Design the rear cover of a quadcopter's electronics bay. Datum: aircraft centre on the deck, y aft, z up.

- The roof lies at z = 52. Its half width is 27.5 up to y = 43 and 35 from y = 69 to its end at 123.
- The front cover ends at y = -27.
- Posts of 5 mm stand at (±19.7, 46.2) and (±27, 115). The cover goes on from above, after wiring.
- Motor leads enter on the deck on both sides, around y = 55.5, in a bundle up to 16 wide and 6 high.
- Battery straps, 20 x 1.4, pass under the roof at y = -16 and 30.
- An XT60 panel socket sits in the tail at z = 44: body 15.8 x 8.3, M3 screws 25 apart. Plugging in pushes it forward. Two 4.5 mm leads run forward from it.
- A USB-C plug, 12.35 x 6.5, enters at x = -27.5, y = 0, z = 19.8.
- A 9 W radio at y = 90 needs air.

Dry weather, up to 40 °C; 200 a year.

This is a thin wall with many openings and inner ribs, and 200 a year doesn't repay a mould with side cores. I sinter it in PA12, which needs no supports, with 1.6 mm walls.

The wall follows the roof's edge and is open above and below. Notches for the motor leads, 18 x 7 mm, open downward, so the shell drops over finished wiring. The socket's notch opens upward, so the socket lifts out with its leads.

Four rings on ribs slide over the posts with 0.35 mm of play all round and locate the shell without screws. A cross tie near the open front end holds the two side walls together.

In height the shell has 0.4 mm of play: it is 51.6 mm tall, and the space between deck and roof is 52 mm. Sintering holds about ±0.3 mm here, so at least 0.1 mm stays free. A shell of the full 52 mm could come out 0.3 mm too tall and keep the roof from seating on its posts. The front cover stands under the same roof, so I ask its designer for a height of 51.6 mm too.

The tail is 3.5 mm thick over its top 20 mm, to take the push of the battery plug. A bridge at z = 41.75 carries the main leads at the socket's own height. Six slots of 22 x 3 mm in the tail ventilate the radio. The USB window is 14 x 8 mm.

The part in build123d (millimetres):

```python
"""Rear shell. A waist under the battery's straps that flares out round the radio."""

import math
from build123d import *

MOTOR_X, MOTOR_Y, ARM_ANGLE = 175, 155, 35
ARM_LENGTH = MOTOR_X / math.cos(math.radians(ARM_ANGLE))
CORNERS = {"front left": (1, -1), "front right": (-1, -1), "rear right": (-1, 1), "rear left": (1, 1)}
LEG_LENGTH = 72
ARM_T = 6
MAIN_T = 3
BODY_H = 52
SHELL_H = BODY_H - 0.4  # sintering varies by 0.3, and the roof must seat on its posts
ARM_Z = LEG_LENGTH
MAIN_Z = ARM_Z + ARM_T
DECK_Z = MAIN_Z + MAIN_T
TOP_Z = DECK_Z + BODY_H
M3_CLEAR = 3.4
INNER_BOLT = (24 - ARM_LENGTH, 0)
WALL = 1.6
SEAM_Y = -27
FOOT_HALF, WAIST_HALF, FLARE_Y, TAIL_Y, BODY_R = 35, 27.5, (43, 69), 123, 4
STANDOFF_D = 5
SLEEVE_D = 8.4
SLEEVE_Z = (36, 44)
END_STANDOFFS = [(side * x, y) for x, y in ((19, -122), (27, 115)) for side in (1, -1)]
LEAD_NOTCH, LEAD_NOTCH_Y = (18, 7), 55.5
INLET_Z = 125
INLET_BODY = (15.8, 8.3, 14)
INLET_SCREWS = 25
TAIL_PAD_T = 3.5
POWER_LEAD_D = 4.5
BRIDGE = (7, 4)
BRIDGE_Y = 65
USB_WINDOW = (14, 8, 1.5)  # passes the largest USB Type-C overmould, 12.35 x 6.5
STRAP_W, STRAP_T, STRAPS_Y = 20, 1.4, (-16, 30)
BOARD_T = 1.6
GROMMET_H = 6
STACK_NUT_H = 2.4
STACK_SPACER_H = 6
ESC_Z = DECK_Z + STACK_NUT_H + (GROMMET_H - BOARD_T) / 2
PILOT_Z = ESC_Z + GROMMET_H + STACK_SPACER_H


def outline(points, r, z=0):
    """A face through (x, y) or (x, y, radius) with rounded corners."""
    if sum(a[0] * b[1] - a[1] * b[0] for a, b in zip(points, [*points[1:], points[0]])) < 0:
        points = points[::-1]
    corners, arcs = [Vector(p[0], p[1]) for p in points], []
    for k, corner in enumerate(corners):
        before, after = (corner - corners[k - 1]).normalized(), (corners[(k + 1) % len(corners)] - corner).normalized()
        back = (points[k][2] if len(points[k]) > 2 else r) * math.tan(math.radians(before.get_angle(after)) / 2)
        arcs.append((corner - before * back, corner + after * back, before))
    with BuildSketch(Plane.XY.offset(z)) as sketch:
        with BuildLine():
            for (begin, end, tangent), following in zip(arcs, arcs[1:] + arcs[:1]):
                TangentArc(begin, end, tangent=tangent)
                Line(end, following[0])
        make_face()
    return sketch.sketch.face()


def both_sides(half):
    return [*half, *((-p[0], *p[1:]) for p in reversed(half))]


def on_arm(corner, along, across=0):
    """The place in plan of a point of the arm at that corner."""
    c, s = math.cos(math.radians(ARM_ANGLE)), math.sin(math.radians(ARM_ANGLE))
    return corner[0] * (MOTOR_X + along * c - across * s), corner[1] * (MOTOR_Y + along * s + across * c)


DOWN = (Align.CENTER, Align.CENTER, Align.MAX)
INNER_BOLTS_XY = [on_arm(c, *INNER_BOLT) for c in CORNERS.values()]


def sleeves(places, reach):
    """Rings that slide over the standoffs, each on a rib that runs out to the side wall"""
    with BuildSketch(Plane.XY.offset(SLEEVE_Z[0])) as sketch:
        for x, y in places:
            with Locations(((x + math.copysign(reach, x)) / 2, y)):
                Rectangle(reach - abs(x), 2)
        with Locations(*places):
            Circle(SLEEVE_D / 2)
            Circle(STANDOFF_D / 2 + 0.35, mode=Mode.SUBTRACT)
    return sketch.sketch


def plan(inset, front):
    return outline(both_sides([(WAIST_HALF - inset, front, 0.4), (WAIST_HALF - inset, FLARE_Y[0], 10), (FOOT_HALF - inset, FLARE_Y[1], 10),
                               (FOOT_HALF - inset, TAIL_Y - inset, BODY_R - inset)]), 0)
with BuildPart() as shell:
    extrude(plan(0, SEAM_Y + 0.4), SHELL_H)
    extrude(plan(WALL, SEAM_Y - 2), BODY_H, mode=Mode.SUBTRACT)
    extrude(sleeves([p for p in INNER_BOLTS_XY if p[1] > 0], WAIST_HALF), SLEEVE_Z[1] - SLEEVE_Z[0])
    extrude(sleeves([p for p in END_STANDOFFS if p[1] > 0], FOOT_HALF - 1), SLEEVE_Z[1] - SLEEVE_Z[0])
    with Locations((0, SEAM_Y + 2, SLEEVE_Z[1])):  # ties the two walls
        Box(2 * WAIST_HALF - WALL, 2, 5, align=DOWN)
    with BuildSketch(Plane.YZ):
        with Locations((LEAD_NOTCH_Y, 0)):
            RectangleRounded(LEAD_NOTCH[0], 2 * LEAD_NOTCH[1], 2)
        with Locations(*((y, BODY_H) for y in STRAPS_Y)):
            Rectangle(STRAP_W + 2, 2 * STRAP_T + 1)
    extrude(amount=FOOT_HALF + 1, both=True, mode=Mode.SUBTRACT)
    with BuildSketch(Plane.XY.offset(INLET_Z - POWER_LEAD_D / 2 - DECK_Z)):  # a bridge on which the main leads lie
        with Locations((0, BRIDGE_Y)):
            Rectangle(2 * FOOT_HALF, BRIDGE[0])
        add(plan(WALL / 2, SEAM_Y), mode=Mode.INTERSECT)
    extrude(amount=-BRIDGE[1])
    with Locations((0, TAIL_Y - TAIL_PAD_T / 2, SHELL_H)):  # takes the push of the battery's plug
        Box(2 * WAIST_HALF, TAIL_PAD_T, 20, align=DOWN)
    with BuildSketch(Plane.XZ.offset(-TAIL_Y)):  # vents, and a notch that the socket lifts out of with its leads
        with Locations((0, 18)), GridLocations(7, 0, 6, 1):
            SlotOverall(22, 3, rotation=90)
        with Locations((0, INLET_Z - DECK_Z)), GridLocations(INLET_SCREWS, 0, 2, 1):
            Circle(M3_CLEAR / 2)
        with Locations((0, BODY_H)):
            Rectangle(INLET_BODY[0] + 0.6, 2 * (TOP_Z - INLET_Z) + INLET_BODY[1] + 0.6)
    extrude(amount=TAIL_PAD_T, mode=Mode.SUBTRACT)
    with BuildSketch(Plane.YZ.offset(-WAIST_HALF)):  # for the autopilot's USB-C plug
        with Locations((0, PILOT_Z - DECK_Z + 3.2)):
            RectangleRounded(*USB_WINDOW)
    extrude(amount=WALL, mode=Mode.SUBTRACT)

result = shell.part
```
